Design the left upright of a small lantern door, including its half of the hinges; 60,000 a year. The door is 40 mm wide, 83 mm high and opens outward by at least 180 degrees. Datum: its lower left corner, at the front face.

The hinge axis lies 2.05 mm to the left and 2.8 mm behind the front. Two fixed 2 mm pins are free for your use from 29.2 to 35.8 mm and from 69.2 to 75.8 mm up; fixed knuckles fill the space above and below. The lower one of each pair carries the door.

Two cross rails, 7.5 mm tall, lie 0.5 mm behind the front at top and bottom and start 1.5 mm from the left edge. They are fixed to this piece. A pane's edge stands 1 mm in from the left. The door weighs 0.3 N, and its free edge may be pulled away from the hinges with 10 N. Paint adds 0.04 mm to each face.

Frame and hinge come from one piece of 0.5 mm DC01 sheet, which saves two leaves and their welds. The face is 7.5 mm wide, so the rails lap behind it by 6 mm for spot welding. A short lip turns back beside the glass.

Two knuckles, 6 mm tall, fit their 6.6 mm spaces with 0.6 mm of play. Since the axis lies outside the door's edge, each knuckle strip first turns back, then kinks out 60 degrees, and then curls 300 degrees round the pin.

The bore is 2.3 mm, so it still turns freely after painting. Paint leaves 2.3 - 0.08 - 2 = 0.22 mm of play. Over hinges 40 mm apart, that lets the free edge sag 0.22 / 40 × 42 = 0.23 mm, which is acceptable here.

Pulled at the door's lower corner, the lower knuckle takes 10 × 72 / 40 = 18 N, 2.55 mm off the face's middle, and bends at 18 × 2.55 / 0.25 = 184 MPa. That is near DC01's yield and needs a test. A progressive die notches, curls and flanges the piece.

CAD program (OpenSCAD, mm):

```openscad
// Hinge stile.
//
// The origin is on the front face, at its right edge and half the door's height: 7.5 to the right
// of the brief's datum and 41.5 above it. x runs down, y to the left and z to the back.
// DOOR_Z and HINGE_ZS are heights above the lantern's foot; HINGE_OUT counts from its upright middle line.

$fn = 96;

T = 0.5; // sheet
BEND_R = 0.5;
FOLD = BEND_R + T; // what a square bend adds to a leg
APOTHEM = 40; // from the lantern's upright middle line to the plane of the door's back
GLASS_T = 2.3;
GLASS_SEAT = GLASS_T + 0.5; // room for the glass's scatter of 0.2 and for paint
DOOR_Z = 25.5;
DOOR_H = 83;
FRAME_W = 7.5;
DOOR_DEPTH = 2 * T + GLASS_SEAT;
DOOR_FACE = APOTHEM + DOOR_DEPTH;
STILE = [FRAME_W - FOLD, [90, BEND_R], DOOR_DEPTH - FOLD]; // lengths and [angle, radius] bends
CURL = 300;
KNUCKLE_R = 1.15;
HINGE_ZS = [50.5, 90.5];
HINGE_H = 15;
KNUCKLE_H = 4.2;
HINGE_PLAY = 0.6;
HINGE_GAP = 0.4;
DOOR_KNUCKLE_H = HINGE_H - 2 * KNUCKLE_H - HINGE_PLAY;
HINGE_STILE = [STILE[0], STILE[1], 1]; // a short lip beside the glass
HINGE_OUT = 41;
KINK = 60; // from the lip out to the door's knuckles
KINK_L = (HINGE_GAP + T + (KNUCKLE_R - BEND_R) * (1 - cos(KINK))) / sin(KINK);
KINK_AT = DOOR_FACE - FOLD - HINGE_OUT - KINK_L * cos(KINK) + (KNUCKLE_R - BEND_R) * sin(KINK);
DOOR_KNUCKLE = [STILE[0], STILE[1], KINK_AT, [-KINK, BEND_R], KINK_L, [-CURL, KNUCKLE_R]];

// [y, z, heading] at the end of a straight leg
function leg(from, length) =
    [[from[0] + length * cos(from[2]), from[1] + length * sin(from[2]), from[2]]];

// [y, z, heading] at each point of a bend after its start
function bend(from, angle, radius) =
    let (
        centre = angle > 0 ? radius + T : -radius,
        heading = from[2],
        n = ceil(abs(angle) * $fn / 360)
    )
    [for (k = [1:n])
        let (turned = heading + angle * k / n)
        [from[0] + centre * (sin(turned) - sin(heading)),
         from[1] + centre * (cos(heading) - cos(turned)),
         turned]];

// [y, z, heading] of the strip's underside at its start, then along each step
function along(strip, places = [[0, 0, 0]], i = 0) =
    i == len(strip) ? places :
    let (
        step = strip[i],
        last = places[len(places) - 1],
        next = is_list(step) ? bend(last, step[0], step[1]) : leg(last, step)
    )
    along(strip, concat(places, next), i + 1);

// The strip as a solid of one width, about the given x.
module bent(strip, width, centre = 0) {
    places = along(strip);
    under = [for (p = places) [p[0], p[1]]];
    over = [for (i = [len(places) - 1:-1:0])
        let (p = places[i])
        [p[0] - T * sin(p[2]), p[1] + T * cos(p[2])]];

    translate([centre, 0, 0])
        rotate([90, 0, 90])
            linear_extrude(height = width, center = true)
                polygon(concat(under, over));
}

DOOR_KNUCKLES = [for (z = HINGE_ZS) DOOR_Z + DOOR_H / 2 - z - KNUCKLE_H - DOOR_KNUCKLE_H / 2];

union() {
    bent(HINGE_STILE, DOOR_H);
    for (x = DOOR_KNUCKLES)
        bent(DOOR_KNUCKLE, DOOR_KNUCKLE_H, x);
}
```
